Inside a robot car's caster, a 13 mm steel ball rolls on 77 loose steel balls of 2 mm, and this part is their track. Take the large ball's centre as datum. The part rests on the edge of a 5 mm hole, 8.75 mm above the centre when the car stands on its wheels. A plastic nest of 9.6 mm radius surrounds it, and a cover closes the track 1.7 mm past the centre, toward the ground. The small balls must circulate in any direction without jamming. The load is 2.6 N in normal running and 27 N when someone leans on the car. A drop of oil is allowed. Make 5,000 a year.

Loose balls need a loaded zone and an easy way back. The track therefore has two shapes. Round the pole it is a sphere of 6.5 + 2 = 8.5 mm radius, which bears out to 35°. Beyond that it opens on a 9.5 mm radius until the gap beside the large ball is 2.4 mm. The 2 mm balls roll into this band unloaded and return round the sides. The wall runs straight to 1.5 mm past the centre and leaves 0.2 mm to the cover.

The cup is drawn in two steps from 0.6 mm DC01, which forms well while soft, and is then trimmed. Small balls would dent soft steel, so it is case hardened to 58 HRC, 0.15 mm deep, then tumbled and blackened. The outer radius of 9.53 mm leaves 0.1 mm in the nest. Its round bottom has a 9.1 mm outer radius and centres itself in the hole. Free circulation and drag still have to be tested.

CAD program (CadQuery, mm):

```python
"""Ball seat. A drawn cup, shut in between the base, which has the 5 mm hole, and the dome, which is nest and cover in one.
The small balls bear only round its pole; they roll off into the wider band beyond, and go back there unloaded, round the main
ball's sides, to where they came in.
Drawn pole down, upside down to the standing car: z = 0 is the base's mounting face, z runs toward the ground, and the large
ball's centre lies at z = BALL_Z, 10.05."""

import math
import cadquery as cq

BALL_D = 13
BASE_T = 0.6
BASE_HOLE = 5
BASE_STEP = 0.7
BEAD_D = 2
SEAT_T, LOAD_ANGLE, RELIEF_R = 0.6, 35, 9.5  # the seat bears to LOAD_ANGLE from the pole, then opens on this radius into the return way
SEAT_RISE = 1.5
SEAT_R = BALL_D / 2 + BEAD_D
RETURN_R = RELIEF_R - (RELIEF_R - SEAT_R) * math.sin(math.radians(LOAD_ANGLE))  # the return way is 2.4 wide at the ball's equator
BALL_Z = BASE_T + BASE_STEP + math.sqrt((SEAT_R + SEAT_T) ** 2 - (BASE_HOLE / 2) ** 2)
SEAT_RIM = BALL_Z + SEAT_RISE


def polar(radius, degrees):
    return cq.Vector(radius * math.cos(math.radians(degrees)), radius * math.sin(math.radians(degrees)))


def seat_section(depth, top):
    """The room in the seat, grown by depth, from the pole up to the level top: bearing sphere, relief and upright wall."""
    pole, bearing = cq.Vector(0, BALL_Z), LOAD_ANGLE - 90
    relief = pole + polar(SEAT_R - RELIEF_R, bearing)
    return (
        cq.Workplane("XZ")
        .moveTo(0, BALL_Z - SEAT_R - depth)
        .threePointArc(pole + polar(SEAT_R + depth, -90 + LOAD_ANGLE / 2), pole + polar(SEAT_R + depth, bearing))
        .threePointArc(relief + polar(RELIEF_R + depth, bearing / 2), relief + polar(RELIEF_R + depth, 0))
        .lineTo(RETURN_R + depth, top)
        .lineTo(0, top)
        .close()
    )


seat = seat_section(SEAT_T, SEAT_RIM).revolve(360, (0, 0), (0, 1))
seat = seat.cut(seat_section(0, SEAT_RIM).revolve(360, (0, 0), (0, 1)))

result = seat
```
